A cast arm link has to be fixed to a drive's output flange, and its 4 mm wall is too thin for threads. Design the ring between them. z = 0 is the flange's top face, positive toward the link.

The flange's rim is 77.94 mm across and reaches down to z = -13.5. It has thirteen seats for M6 cone-point screws at z = -4.9, every 22.5° from 45° to 315°. At 0° a 5 mm key stands 2.5 mm out of the rim, from z = -12.5 to -0.5, with 7 mm of straight flank. Screw heads on top fill a 67.5 mm circle. The link has an 86 mm bore, 10.5 mm deep, from z = 1.

A fixed cover of 92.4 mm bore surrounds the ring, and fixed parts begin below z = -14.5. Torque is 107 N m, and 171 in a power cut. The cover springs off to reach the screws and to read the joint's zero, which the ring shows against the drive's grease port: at 110° on joint 1, at 180° on joint 2. 2,000 a year.

Could the key carry the torque alone? 171 N m at 40 mm is 4.3 kN on about 2.2 × 7 mm of flank, or 277 MPa. That is the yield of 6061-T6, so friction must do the work and the key only sets the angle.

I thread the thirteen M6 holes at z = -4.5, 0.4 mm above the seats. Each point bears on its seat's upper flank and pulls the ring down. A 4 mm ledge with a 69 mm opening takes that pull on the flange's top and clears the screw heads. The wall round the threads is 6.5 mm. The keyway ends at the ledge, which shuts the key in.

Toward the link, a 2 mm land of 85.96 mm centres the ring. Behind it the diameter drops to 85.7, which leaves 0.15 mm for epoxy.

The outside is 91 mm, 0.7 mm clear of the cover. Two drilled dots mark the zeros, so one ring serves both joints. With nothing to tell the dots apart, a joint could be zeroed at the wrong one, about 70° off, and the arm could strike someone. So each dot has its joint's number, 1 at 110° and 2 at 180°, engraved 2 mm high and 0.3 mm deep beside it. The ring is turned from tube and anodised.

The part in FreeCAD (millimetres):

```python
"""Large end ring. z runs toward the link from the face on which the drive's reducer sits; the flange's top face, z = 0 in the brief, is at z = 37 here."""

import FreeCAD as App
import Part
from FreeCAD import Vector

PITCH = {6: 1}  # ISO 261 coarse
FIT = 0.04  # comes off a pilot
EDGE = 0.4  # lead-in chamfer
HEAD_WAY = 6  # room that an M3 cap screw needs on its way in
KEY_WIDTH = 5
KEY_LENGTH = 12
KEY_FLOOR = 1
KEYWAY_DEPTH, KEYWAY_CORNER = 3.8, 1.6  # in the end ring
LEDGE_THICK = 4
MARK_D, MARK_DEPTH, MARK_RISE = 1.5, 1.5, 1.8  # a joint's zero mark, and its height over the edge
NUMBER_HEIGHT, NUMBER_WIDTH, NUMBER_LINE, NUMBER_DEPTH = 2, 1.2, 0.3, 0.3  # the joint's number, engraved beside its mark
NUMBER_TURN = 3  # degrees from the mark to the number

skin = 94  # diameter of the arm at this joint
bolt_circle = 84
spline_top = 29
output_circle = 62
output_screws = 16
web = 8  # thickness of the output flange
skirt = 5.5  # and how far it reaches down round the circular spline
end_ring = 91
cross_screw = 6  # the radial screws in it

output = bolt_circle - HEAD_WAY  # the output flange leaves the reducer's screws free at every angle
skirt_z = spline_top - skirt
web_top = spline_top + web
cross_z = spline_top + (web - 1) / 2  # the radial screws
key_z = skirt_z + KEY_FLOOR + KEY_LENGTH / 2
keyway_top = key_z + KEY_LENGTH / 2 + 0.5
face = web_top + 1  # where the next link begins
socket = skin - 8  # in that link, for its end ring

LAP = 10
LAP_GAP = 0.3
LAP_LAND = 2

AXIS = Vector(0, 0, 1)


def drill(d, depth, z, angles):
    """Radial holes, their depth measured from the ring's outside."""
    hole = Part.makeCylinder(d / 2, depth + 0.5, Vector(end_ring / 2 - depth, 0, z), Vector(1, 0, 0))
    return [hole.rotated(Vector(), AXIS, angle) for angle in angles]


def spaced(count, start=0.0):
    return [start + 360 * k / count for k in range(count)]


def contour(profile):
    """A half section given as corners (diameter, z) or (diameter, z, chamfer), as points on the XZ plane."""
    corners, points = [Vector(row[0] / 2, 0, row[1]) for row in profile], []
    for k, (row, here) in enumerate(zip(profile, corners)):
        if len(row) > 2:
            for other in (corners[k - 1], corners[(k + 1) % len(corners)]):
                points.append(here + (other - here).normalize() * row[2])
        else:
            points.append(here)
    return points


def turn(profile):
    points = contour(profile)
    half = Part.Face(Part.makePolygon(points + points[:1]))
    return half.revolve(Vector(), AXIS, 360)


# With a joint at zero, its mark stands in line with the grease port. That picks the rotor's turn
# (3.6 degrees, over 2 mm at the mark), and the encoder gives the rest.
zero_marks = (110, 180)  # J1 and J2


def end_ring_profile():
    low, land, lap, bore, ledge = skirt_z, socket - FIT, socket - LAP_GAP, socket - 6, output_circle + HEAD_WAY + 1
    ledge_top = keyway_top + LEDGE_THICK
    return [(output, low, 0.6), (end_ring, low, EDGE), (end_ring, face), (land, face), (land, face + LAP_LAND), (lap, face + LAP_LAND + EDGE),
            (lap, face + LAP, 0.8), (bore, face + LAP, EDGE), (bore, ledge_top), (ledge, ledge_top, EDGE), (ledge, web_top), (output, web_top)]


def end_ring_holes():
    wall = (end_ring - output) / 2
    # The radial screws lie between the output's screws; those that the link itself would hide from a driver are left out.
    cross_angles = [angle for angle in spaced(output_screws) if 45 <= angle <= 315]
    return (drill(cross_screw, wall + 2 * PITCH[cross_screw], cross_z, cross_angles)
            + drill(MARK_D, MARK_DEPTH, skirt_z + MARK_RISE, zero_marks))


def ring_keyway():
    width = KEY_WIDTH + FIT
    keyway = Part.makeBox(output / 2, width, keyway_top, Vector(KEYWAY_DEPTH, -width / 2, 0))
    return keyway.makeFillet(KEYWAY_CORNER, [e for e in keyway.Edges if e.BoundBox.ZLength > 1])


def joint_number(number):
    """The figure 1 or 2 in straight strokes, upright with the link on top."""
    x, z, depth = end_ring / 2 - NUMBER_DEPTH, skirt_z + MARK_RISE, 2 * NUMBER_DEPTH
    width = NUMBER_WIDTH if number == 2 else NUMBER_LINE
    figure = Part.makeBox(depth, width, NUMBER_HEIGHT, Vector(x, -width / 2, z - NUMBER_HEIGHT / 2))
    if number == 2:  # open at the upper left and the lower right
        gap = (NUMBER_HEIGHT - 3 * NUMBER_LINE) / 2
        upper = Part.makeBox(depth, width - NUMBER_LINE, gap, Vector(x, -width / 2, z + NUMBER_LINE / 2))
        lower = Part.makeBox(depth, width - NUMBER_LINE, gap, Vector(x, NUMBER_LINE - width / 2, z - NUMBER_LINE / 2 - gap))
        figure = figure.cut(upper).cut(lower)
    return figure


ring = turn(end_ring_profile())
ring = ring.cut(ring_keyway()).removeSplitter()  # blind, so that it shuts the key in
for hole in end_ring_holes():
    ring = ring.cut(hole)
for number, angle in enumerate(zero_marks, 1):  # tells the two zero marks apart
    ring = ring.cut(joint_number(number).rotated(Vector(), AXIS, angle + NUMBER_TURN))

result = ring.removeSplitter()
Part.show(result)
```
